An actuator on top of a steriliser's lid has to turn a cam ring that lies lower down, round the lid's insulated dome. This lever joins them. Heights are from the cam ring's upper face, radii from the lid's axis.

The cam ring spans radii 188 to 215 mm and turns 12°. The dome reaches a radius of 190 mm beside it and rises to 73 mm. The actuator's eye sits at a height of 81 mm and a radius of 165 mm, on an M5 shoulder screw, and pushes with up to 100 N. A fan motor, 70 mm across, stands on the axis from 68 to 100 mm.

When the lid is locked and under pressure, an 8 mm pin at a radius of 46 mm rises to 81 mm and must stop the lever, which may not swing aside about it. 300 a year.

The lever has to climb over the dome, reach inward to the pin, and still be stiff sideways. A single strip of 3 mm 304, 34 mm wide, laser-cut and folded once, does this. Its leg stands on the cam ring at a radius of 192 to 195 mm, just outside the dome.

The inner end is an eye, 116 mm across with a 71 mm hole, round the fan motor. With 0.5 mm of play it keeps the lever centred, so the lever cannot pivot about the pin.

If the actuator pushes against the raised pin, the pin takes 100 × 165 / 46 = 360 N. On 8 × 2.5 mm, below the pin's chamfer, that is 18 MPa. The pin's hole is 10 mm, which forgives small errors in the cam's end position. The leg, bent edgewise by 85 N over 81 mm, sees about 12 MPa. The hole for the M5 screw is a plain 5 mm, not tapped; the screw holds in an M5 nut welded under the lever.

CAD program (OpenSCAD, mm):

```openscad
// Cam lever. The lid's axis is the z axis, and the lever's top lies on z = 0,
// 81 above the cam ring's upper face. ARM_TOP and DECK_Z are heights in the
// whole machine, where that face lies at 764.

$fn = 192;

ARM_TOP = 842;
DECK_Z = 754;
BLOCK_T = 6;
CAM_T = 4;
CAP_Z = DECK_Z + BLOCK_T;
LEVER_R = 195;
LEVER_T = 3;
LEVER_EYE = 116;
LEVER_W = 34;
DRIVE_R = 165;
BLOCK_PIN_R = 46;
MOTOR_D = 70;
STEM_D = 8;

LEVER_Z = ARM_TOP + LEVER_T;

// Cuts a hole that is centred on the place.
module bore(d, x = 0, length = 30) {
    translate([x, 0, 0])
        cylinder(d = d, h = length, center = true);
}

// The section of a sheet that runs from the origin to x = reach and folds down to y = low,
// bent at a radius of so many thicknesses.
module folded(t, reach, low, inner = 1) {
    r = inner * t;
    c = [reach - r - t, -r - t];
    step = 360 / $fn;
    polygon(concat(
        [[reach, low]],
        [for (a = [0 : step : 90]) c + (r + t) * [cos(a), sin(a)]],
        [[0, 0], [0, -t]],
        [for (a = [0 : step : 90]) c + r * [sin(a), cos(a)]],
        [[reach - t, low]]
    ));
}

difference() {
    union() {
        rotate([90, 0, 0])
            linear_extrude(height = LEVER_W, center = true)
                folded(LEVER_T, LEVER_R, CAP_Z + CAM_T - LEVER_Z);
        translate([0, 0, -LEVER_T])
            cylinder(d = LEVER_EYE, h = LEVER_T);
    }
    bore(MOTOR_D + 1);
    bore(5, DRIVE_R);
    bore(STEM_D + 2, BLOCK_PIN_R);
}
```
